Design the upper end of a sealed motor housing that hangs under the deck of an underwater robot. Its vertical shaft drives an impeller above the deck. Heights are from the deck's underside, up positive.
- Housing: 100 mm bore, 120 mm flange whose top is at -8, six M4 threads on a 108 circle, the first at 30 degrees.
- Deck: 3 mm thick, with a 50.3 mm hole and four M6 clearance holes on a 76 circle, the first at 45 degrees. It carries the whole motor.
- Shaft: 6004 bearing (42 x 12) from -18 to -6, put in from below. Above it, two lip seals, 35 outside and 7 high each, put in from above.
- The impeller's hub turns at +18.5 and higher.
- 14 N m peak torque, 10 m of sea water.
- Ten a year.

One piece has to centre the bearing in the housing, seal it and hang it from the deck. I turn it from 6061-T6 and anodise it. The spigot and the bearing seat are cut in one chucking, so they run true to each other.

The flange is 8 mm thick and fills the space between housing and deck. Its M4 screws are countersunk, because the deck lies on them. Below it a 99.96 mm spigot goes 10 mm into the bore, with a groove 1.5 mm deep for a 2 mm O-ring.

The bearing seat is 41.98 mm, a light press. A 7 mm web with a 30 mm hole separates it from the seals. These sit in a 50 mm nose that rises through the deck to +15, 3.5 mm under the hub.

The M6 threads are blind, 13.6 mm deep in 18 mm of metal, so they open no leak path. At 14 N m each screw takes 14 / 0.038 / 4 = 92 N.

CAD program (CadQuery, mm):

```python
"""Pod cap."""

from math import cos, radians, sin
import cadquery as cq

PITCH = {3: 0.5, 4: 0.7, 5: 0.8, 6: 1.0, 8: 1.25, 10: 1.5, 12: 1.75, 16: 1.5, 24: 1.5, 25: 1.5, 30: 1.5}  # ISO metric; from M16 the fine threads
CLEAR = {3: 3.4, 4: 4.5, 5: 5.5, 6: 6.6, 8: 9.0, 10: 11.0, 12: 13.0}  # ISO 273 medium, but M12 fine
SINK = 2.24  # ISO 10642 head, in diameters
B6004 = (20, 42, 12)
LEAD_IN = 0.5
SLIDE = 0.04
PRESS = 0.02
RADIAL_GROOVE = (1.5, 2.7, 3)  # in a spigot, for a 2 mm O-ring: depth, width, distance from the flange
SPIDER_PCD = 76
POD_FLANGE_D = 120
POD_BORE = 100
POD_PCD = 108
POD_CAP_T = 8
POD_SPIGOT = 10
POD_NOSE = (50, 15)
POD_SEAL = (19, 35, 7)


def circle_of(count, diameter, start=0):
    return [(diameter / 2 * cos(radians(start + 360 * k / count)), diameter / 2 * sin(radians(start + 360 * k / count))) for k in range(count)]


def turned(*corners):
    """Half section of a turned piece through corners (diameter, z) or (diameter, z, chamfer)."""
    points, line = [cq.Vector(c[0] / 2, c[1]) for c in corners], []
    for k, corner in enumerate(corners):
        ways = [(points[j % len(points)] - points[k]).normalized() for j in (k - 1, k + 1)]
        line += [points[k] + way * corner[2] for way in ways] if len(corner) > 2 else [points[k]]
    return cq.Workplane("XZ").polyline(line).close()


def seat_of(bearing):
    return bearing[1] - PRESS


def grooved(spigot, z, play):
    """Corners of the O-ring's groove in a spigot that hangs under a flange at z, from below."""
    depth, width, down = RADIAL_GROOVE
    return (spigot - play, z - down - width), (spigot - 2 * depth, z - down - width), (spigot - 2 * depth, z - down), (spigot - play, z - down), (spigot - play, z)


def tap_drill(size):
    return round(size - PITCH[size] + 0.01, 1)


def drill_depth(size, depth):
    return round(depth + 1.6 * PITCH[size], 1)


SPIDER_SCREWS = circle_of(4, SPIDER_PCD, 45)
POD_SCREWS = circle_of(6, POD_PCD, 30)
SPIDER_TAP = 13.6

low, nose, seat = -POD_CAP_T - POD_SPIGOT, POD_NOSE[1], seat_of(B6004)
cap = turned(
    (seat, low, LEAD_IN), (POD_BORE - SLIDE, low, LEAD_IN), *grooved(POD_BORE, -POD_CAP_T, SLIDE),
    (POD_FLANGE_D, -POD_CAP_T), (POD_FLANGE_D, 0, LEAD_IN), (POD_NOSE[0], 0), (POD_NOSE[0], nose, LEAD_IN),
    (POD_SEAL[1], nose, LEAD_IN), (POD_SEAL[1], nose - 2 * POD_SEAL[2]), (30, nose - 2 * POD_SEAL[2]),
    (30, low + B6004[2]), (seat, low + B6004[2]),
).revolve(360, (0, 0, 0), (0, 1, 0))

cap = (
    cap.copyWorkplane(cq.Workplane("XY"))
    .pushPoints(POD_SCREWS)
    .cskHole(CLEAR[4], SINK * 4, 90)
    # Blind thread below each place, with the tap drill's hole under it
    .pushPoints(SPIDER_SCREWS)
    .hole(6, SPIDER_TAP)
    .pushPoints(SPIDER_SCREWS)
    .hole(tap_drill(6), drill_depth(6, SPIDER_TAP))
)

result = cap
```
